Design the floor of a vehicle's low end housing, which also holds one end of ten conveyor rollers. 24 a year. Datum: end face y = 0 inward, middle x = 0, deck underside z = 0.

The roller axles end at y = 225, z = 84.85, spaced 120.65 about the middle. Each has an M10 thread in its end. Rollers must lift out singly. An axle's end brings 0.6 kN, the outermost up to 1.8 kN.

It lies on two sills between side beams at x = ±592, and carries guide posts at ±120 and ±490. The housing's sheet has its inner faces at y = 2 and x = ±598, with an 88 inside corner radius; M4 screws hold it at x = 0 and ±420, z = 50. M12 screws below, at (±402, 160), are tightened from above. A cable passes at (-345, 160) in a grommet for a 24 hole.

Floor, housing flange and roller wall make one bent channel, so the three can't shift against each other. It is 4 mm S235, laser cut, brushed and bent, then welded into the deck frame. Its M4 threads are cut in a jig after welding.

The inner wall is 108 high, with its face at y = 225. Ten slots, 11 mm wide, open upward, so a roller lifts out once its M10 screw is eased. Each slot ends 5 mm under the axle's middle, where the screw comes to rest. The slot's edges are broken by 0.3 mm on both faces, which leaves 3.4 mm to bear on, so at 1.8 kN the screw presses the wall with 1800 / (10 × 3.4) = 53 MPa. The slot mouths are bevelled as a lead-in.

The outer flange is 70 high and only 990 wide, so that it ends before the housing's round corners. The floor's own corners have an 82 mm radius and stay clear of the sheet.

Holes of 24 mm let an M12 head and its key through, and a third takes the cable's grommet.

CAD program (CadQuery, mm):

```python
"""Near tray."""

import cadquery as cq

SKIN = 2
FOLD = 4
CLEAR = {3: 3.4, 4: 4.5, 5: 5.5, 6: 6.6, 8: 9, 10: 11, 12: 13.5}  # clearance holes
COVER_GAP = 2
EDGE_BREAK = 0.3  # cut edges that a hand meets are broken so far; blanks too large or heavy for the tumbler are brushed
NEAR = -950  # face of the low end
DECK_W = 1200
CORNER_R = 90
DECK_Z = 540
CONVEY_Z = 655
CHAIN_PITCH, SPROCKET_TEETH, CHAIN_LINKS = 12.7, 15, 34  # ISO 606 08B-1
ROLLERS = 10
ROLLER_D = 60.3
ROLLER_PITCH = (CHAIN_LINKS - SPROCKET_TEETH) / 2 * CHAIN_PITCH
ROLLER_Z = CONVEY_Z - ROLLER_D / 2
ROLLER_X = [(k - (ROLLERS - 1) / 2) * ROLLER_PITCH for k in range(ROLLERS)]
ROLLER_SPAN = 1450
AXLE_H = ROLLER_Z - DECK_Z
TRAY_WALL_H = 108
BEAM_X = DECK_W / 2 - SKIN - COVER_GAP
SILL_BOLT_X = 402
SILL_BOLT_SETBACK = 160
ACCESS_D = 24
BUTTON_WAY_X = -345
BUTTON_WAY_D = 24
TRAY_FLANGE_W, TRAY_FLANGE_H = 990, 70
DECK_L = 1300  # between the housings
HOOD_DEPTH = -DECK_L / 2 - NEAR
FACE_SCREW_X, FACE_SCREW_Z = (-420, 0, 420), 50
BOTH = (-1, 1)


def housing_tray(depth, slot, seat, slot_r):
    """Floor of a housing; the rollers drop into open slots of its inner wall, whose bottoms lie seat under their axes."""
    half, wall, edge = BEAM_X - FOLD, depth + (DECK_L - ROLLER_SPAN) / 2, SKIN + 2 * FOLD + 2
    bend = 2 * FOLD  # outside radius
    corner = CORNER_R - 8
    flange = TRAY_FLANGE_W / 2

    sheet = (
        cq.Workplane("YZ")
        .moveTo(SKIN, TRAY_FLANGE_H)
        .lineTo(SKIN, bend)
        .tangentArcPoint((bend, -bend))
        .lineTo(wall - bend, 0)
        .tangentArcPoint((bend, bend))
        .lineTo(wall, TRAY_WALL_H)
        .lineTo(wall - FOLD, TRAY_WALL_H)
        .lineTo(wall - FOLD, bend)
        .tangentArcPoint((-FOLD, -FOLD))
        .lineTo(SKIN + bend, FOLD)
        .tangentArcPoint((-FOLD, FOLD))
        .lineTo(SKIN + FOLD, TRAY_FLANGE_H)
        .close()
        .extrude(half, both=True)
    )
    plan = (
        cq.Workplane("XY")
        .moveTo(-flange, 0)
        .lineTo(flange, 0)
        .lineTo(flange, edge)
        .lineTo(half - corner, edge)
        .tangentArcPoint((corner, corner))
        .lineTo(half, wall)
        .lineTo(-half, wall)
        .lineTo(-half, edge + corner)
        .tangentArcPoint((corner, -corner))
        .lineTo(-flange, edge)
        .close()
        .extrude(TRAY_WALL_H)
    )
    access = (
        cq.Workplane("XY")
        .pushPoints([(side * SILL_BOLT_X, SILL_BOLT_SETBACK) for side in BOTH])
        .circle(ACCESS_D / 2)
        .extrude(FOLD)
    )
    face_screws = (
        cq.Workplane("XZ")
        .pushPoints([(x, FACE_SCREW_Z) for x in FACE_SCREW_X])
        .circle(2)
        .extrude(-2 * FOLD)
    )

    bottom, top = AXLE_H - seat, 2 * TRAY_WALL_H
    inner_wall = cq.Workplane("XZ", origin=(0, wall, 0))
    slots = (
        inner_wall.pushPoints([(x, (bottom + top) / 2) for x in ROLLER_X])
        .rect(slot, top - bottom)
        .extrude(FOLD)
        .edges("|Y")
        .fillet(slot_r)
    )
    lead_in = (
        cq.Workplane("XZ", origin=(0, wall, 0))
        .pushPoints([(x, TRAY_WALL_H) for x in ROLLER_X])
        .polygon(4, slot + 6)
        .extrude(FOLD)
    )
    return sheet.intersect(plan).cut(access).cut(face_screws).cut(slots).cut(lead_in)


def is_free(edge):
    """Cut edges on the faces of the sheet, without round holes, edges across the sheet and the lines of the bends."""
    across = abs(edge.Length() - FOLD) < 0.001
    bend_line = edge.Length() > TRAY_FLANGE_W - 1 and edge.Center().z < 2 * FOLD + 1
    return not (edge.IsClosed() or across or bend_line)


button_way = (
    cq.Workplane("XY")
    .center(BUTTON_WAY_X, SILL_BOLT_SETBACK)
    .circle(BUTTON_WAY_D / 2)
    .extrude(FOLD)
)

tray = housing_tray(HOOD_DEPTH, CLEAR[10], 5, 5)  # for the axles' screws
tray = tray.cut(button_way)
tray = tray.edges().filter(is_free).chamfer(EDGE_BREAK)

result = tray
```
